Colour lamps inside a toy spider shine out through this clear pane, which must look ribbed and fills an oval opening 139 mm long and 70 mm wide in the curved back. With x forward from the middle of the hips, the opening runs from x = -93 to 46, and eight 2.4 mm pegs hang from the shell at (-90, ±19), (-48, ±36.6), (-6, ±34.8) and (36, ±25), with shoulders 2.5 mm below the outer skin. A light ring lies 2.9 mm below the skin, a diffuser lies 4.1 mm below it and is staked on the same pegs, and children will press on the pane; 150,000 a year.

Polycarbonate is clear and tough enough for a pane that children lean on, and moulding gives the curve and the ribs in one shot. The outline stays 0.2 mm inside the opening all round.

Round ribs run diagonally at a 3.2 mm pitch. Their crests stand 0.3 mm above the skin and the troughs lie 0.9 mm below it. With the underside at 2.7 mm the pane is 1.8 to 3.0 mm thick, and clears the light ring by 0.2 mm.

Eight round tabs reach under the shell to the pegs. They fill the space from 2.5 to 4.1 mm, so the staked diffuser clamps them against the shoulders without glue. Their 2.9 mm holes leave 0.5 mm of play for the spread of eight pegs. The gate sits on a small pad under the front edge.

The part in build123d (millimetres):

```python
"""Back window."""

import functools
import math
from bisect import bisect
from itertools import accumulate
from build123d import *

SIDES = (1, -1)  # left, right
CUT = Mode.SUBTRACT
DRAFT = 0.7
SEAM = 53
BACK = [(-116, 12, 46, 60.5, 2.6), (-111, 21, 41, 64.5, 2.8), (-103, 30, 37.5, 68, 3.1), (-89, 38.5, 36, 72.3, 3.5), (-70, 44, 37, 75, 4), (-45, 45, 37, 75, 4),
        (-20, 45, 37, 74, 4), (0, 44, 37, 72, 4), (20, 43, 37, 67, 4), (36, 42, 37, 63, 4), (43, 40, 37, 61, 4), (49.5, 34, 38, 59, 4)]
TAIL = BACK[0][0]
WINDOW = [(-93, 0), (-89, 14), (-77, 26), (-57, 33), (-33, 35), (-10, 33), (12, 29), (29, 24), (42, 17), (46, 0)]
RIBS, RIB_PITCH, RIB_WIDE, RIB_ANGLE, RIB_DEPTHS = 38, 3.2, 2.1, -45, (-0.3, 0.9)  # depths of crest and trough below the skin
PANE = 2.7
DIFFUSER = (4.1, 5.3)
TAB = (2.5, DIFFUSER[0])  # the window's tabs
WINDOW_PEGS = [(x, s * y) for x, y in ((-90, 19), (-48, 36.6), (-6, 34.8), (36, 25)) for s in SIDES]
PEG = 2.4
PEG_PLAY = 0.5


def tan(angle):
    return math.tan(math.radians(angle))


def post(d, z0, z1, at=(0, 0), draft=DRAFT, plane=Plane.XY):
    """A round post or hole, d across at z0, shrinking by the draft on the way to z1."""
    base, high = Plane((*at, z0), z_dir=(0, 0, z1 - z0)), abs(z1 - z0)
    return plane.location * (Solid.make_cone(d / 2, d / 2 - high * tan(draft), high, base) if draft else Solid.make_cylinder(d / 2, high, base))


def posts(points, *sizes, **words):
    return [post(*sizes, at=p, **words) for p in points]


def section(x, half, z0, z1, above, below, mid, side):
    """The outline across X at x, widest at mid. Fullness 2 is an ellipse, 6 nearly square. side: only the half above or below."""
    edges, steps = [], 12
    for high, power in ((z1 - mid, above), (z0 - mid, below)):
        lean, turns = tan(1.5) * abs(high) * abs(side), [k * math.pi / 400 for k in range(401)]
        rise = [math.sin(t) ** (2 / power) if 0 < k < 400 else 0 for k, t in enumerate(turns)]
        fine = [Vector(x, (half - lean * r) * math.copysign(abs(math.cos(t)) ** (2 / power), math.cos(t)), mid + high * r) for t, r in zip(turns, rise)]
        run = [0, *accumulate((b - a).length for a, b in zip(fine, fine[1:]))]
        spots = [(bisect(run, s := run[-1] * k / steps) - 1, s) for k in range(1, steps)]
        points = [fine[0], *(fine[i] + (fine[i + 1] - fine[i]) * ((s - run[i]) / (run[i + 1] - run[i])) for i, s in spots), fine[-1]]
        ways = [Vector(0, -lean, way * high).normalized() * (run[-1] / steps) for way in (1, -1)]
        edges.append(Edge.make_spline(points, ways, parameters=list(range(steps + 1)), scale=False))
    return Wire([edges[side < 0], Edge.make_line((x, -half, mid), (x, half, mid))] if side else edges)


def even(rows, count):
    """Rows at even steps, on curves that pass through the given ones and never overshoot them."""
    steps = [math.hypot(b[0] - a[0], max(abs(v - u) for u, v in zip(a[1:4], b[1:4]))) for a, b in zip(rows, rows[1:])]
    rates = [[(v - u) / h for u, v in zip(a, b)] for a, b, h in zip(rows, rows[1:], steps)]
    slopes = [rates[0], *([2 * p * q / (p + q) if p * q > 0 else 0 for p, q in zip(a, b)] for a, b in zip(rates, rates[1:])), rates[-1]]
    for i in range(count):
        s, k = i * sum(steps) / (count - 1), 0
        while k < len(steps) - 1 and s > steps[k]:
            s, k = s - steps[k], k + 1
        t, h = s / steps[k], steps[k]
        yield [(1 + 2 * t) * (1 - t) ** 2 * a + t * (1 - t) ** 2 * h * p + t * t * (3 - 2 * t) * b + t * t * (t - 1) * h * q
               for a, b, p, q in zip(rows[k], rows[k + 1], slopes[k], slopes[k + 1])]


def body(rows, mid, side=0, at=Plane.XY, count=20):
    """A smooth solid along X through rows (x, half width, bottom, top, fullness). mid: the widest line's height, or one for each row."""
    mids = mid if isinstance(mid, list) else [mid] * len(rows)
    full = [(*row[:4], *(row[4] if isinstance(row[4], tuple) else (row[4], row[4])), m) for row, m in zip(rows, mids)]
    return Solid.make_loft([at.location * section(*row, side) for row in even(full, count)])


def inside(rows, wall, start, end):
    """The rows of the room within a wall; start and end move its first and last row along X."""
    near = [(rows[max(k - 1, 0)], rows[min(k + 1, len(rows) - 1)]) for k in range(len(rows))]
    room = [[row[0], *(row[i] + way * wall * math.hypot(1, (b[i] - a[i]) / (b[0] - a[0])) for i, way in ((1, -1), (2, 1), (3, -1))), row[4]] for row, (a, b) in zip(rows, near)]
    room[0][0] += start
    room[-1][0] += end
    return room


@functools.cache
def back(side, wall=0.0):
    """The abdomen's upper or lower half, or the room in it; each reaches a little past the seam."""
    rows = [(*row[:4], (row[4], 2.2)) for row in BACK]
    half = body(inside(rows, wall, wall, 1 if side > 0 else -wall) if wall else rows, SEAM - side * (0.4 + wall / 2), side, count=26)
    return half.split(Plane((TAIL + wall + 0.05, 0, SEAM), z_dir=(1, 0, -side * tan(1.5))))  # draft on the tail's end


def oval(half_line, grow=0.0):
    """The closed curve through the left half's points and their mirror images, grown outward."""
    curve = Edge.make_spline([*half_line, *((x, -y) for x, y in half_line[-2:0:-1])], periodic=True)
    if grow:
        curve = Edge.make_spline([curve @ (k / 28) + (curve % (k / 28)).cross(Vector(0, 0, -1)) * grow for k in range(28)], periodic=True)
    return Face(Wire(curve))


def upright(face):
    """All that lies over the face, through the abdomen's upper half."""
    return Solid.extrude(Pos(0, 0, SEAM + 1) * face, (0, 0, 40))


def sheet(face, top, under):
    """A plate of that outline, curved like the back, between two depths below its skin."""
    skin = back(1).faces().filter_by(lambda f: f.center().Z > SEAM + 5).sort_by(SortBy.AREA)[-1]
    return [Solid.extrude(Pos(0, 0, -top) * patch, (0, 0, top - under)) for patch in skin.intersect(upright(face)).faces()]


def skin_z(x, y):
    return max(p.Z for p, _ in back(1).find_intersection_points(Axis((x, y, 0), (0, 0, 1))))


def gate_pad(x, under):
    """A flat foot under the front edge of a curved sheet, where it is fed."""
    return post(2.6, skin_z(x, 0) - under + 0.7, skin_z(x, 0) - under - 0.7, (x, 0))


def disc(d, at):
    return Face(Wire.make_circle(d / 2, Plane((*at, 0))))


def tabs(size):
    """The pads round the pegs that hold the window and the diffuser."""
    return [disc(size, (x, y * 0.94)) for x, y in WINDOW_PEGS]


def ribbed_block():
    """A block whose top follows the back and carries the round diagonal ribs."""
    rows, turn, sections = list(even(BACK, 200)), Pos((WINDOW[0][0] + WINDOW[-1][0]) / 2, 0) * Rot(0, 0, RIB_ANGLE), []

    def on_back(along, across, depth):
        x, y, _ = (turn * Pos(along, across)).position
        _, half, _, top, power = rows[min(bisect(rows, [max(x, WINDOW[0][0] - 4)]), len(rows) - 1)]
        return Vector(x, y, SEAM - depth + (top - SEAM) * (1 - min(abs(y) / half, 0.87) ** power) ** (1 / power))

    for along in range(-60, 61, 10):
        arcs = [[on_back(along, (k - (RIBS - 1) / 2) * RIB_PITCH + s * RIB_WIDE / 2, RIB_DEPTHS[abs(s)]) for s in (-1, 0, 1)] for k in range(RIBS)]
        foot = [Vector(p.X, p.Y, SEAM - 10) for p in (arcs[-1][2], arcs[0][0])]
        lines = [Edge.make_line(a[2], b[0]) for a, b in zip(arcs, arcs[1:])] + Wire.make_polygon([arcs[-1][2], *foot, arcs[0][0]], close=False).edges()
        sections.append(Wire([Edge.make_bezier(a, b * 2 - (a + c) / 2, c) for a, b, c in arcs] + lines))
    return Solid.make_loft(sections)


with BuildPart() as window:
    add(sheet(oval(WINDOW, -0.2), -3, PANE))
    add(ribbed_block(), mode=Mode.INTERSECT)
    add([tab for face in tabs(9.5) for tab in sheet(face, *TAB)] + [gate_pad(WINDOW[-1][0] - 2, PANE)])
    add(posts(WINDOW_PEGS, PEG + PEG_PLAY, SEAM, SEAM + 30, draft=0), mode=CUT)

result = window.part
```
